A thin angle dial on the side of an arm splint has to stand off the steel arm that carries it, because a hinge knuckle behind it sticks out further than the arm. Measured from the splint's middle plane, the arm's outer face is at 80 mm and the knuckle reaches 84 mm. The dial is 1.5 mm thick and is held at two points by M3 x 12 button-head screws, which thread into the 6 mm thick arm. It carries no load but a knock in cleaning. Two go into each splint, so 600 are needed a year.

The stand-off must clear the knuckle by a little and still leave the screw its full thread. At 4.5 mm long, the dial's back lies at 84.5 mm, 0.5 mm outside the knuckle. The M3 x 12 screw then passes 1.5 mm of dial and 4.5 mm of spacer, and the remaining 6 mm fill the arm's thread without standing out behind.

A plain sleeve turned from aluminium bar is enough for a part that is only squeezed, and it does not rust when the splint is wiped. The bore is 3.4 mm, clear of the screw. The outside is 8 mm, which leaves a 2.3 mm wall and a seat wider than the screw's 5.7 mm head, so the thin dial is not dished when it is tightened. Both outer edges have a 0.3 mm chamfer.

CAD program (CadQuery, mm):

```python
"""Dial spacer. z = 0 lies on the arm's outer face, 80 mm from the splint's middle plane, and z points out to the dial."""

import cadquery as cq

CLEAR = {2: 2.4, 3: 3.4, 4: 4.5, 5: 5.5, 6: 6.6, 8: 9, 10: 11}
SIDE = 77
YOKE_T = 6
PLATE_X = SIDE + YOKE_T / 2
DIAL_X = 84.5

outer = 8
inner = CLEAR[3]
length = DIAL_X - PLATE_X
edge = 0.3

result = (
    cq.Workplane("XY")
    .circle(outer / 2)
    .extrude(length)
    .edges("%CIRCLE")
    .chamfer(edge)
    .faces(">Z")
    .workplane(origin=(0, 0, length))
    .hole(inner)
)
```
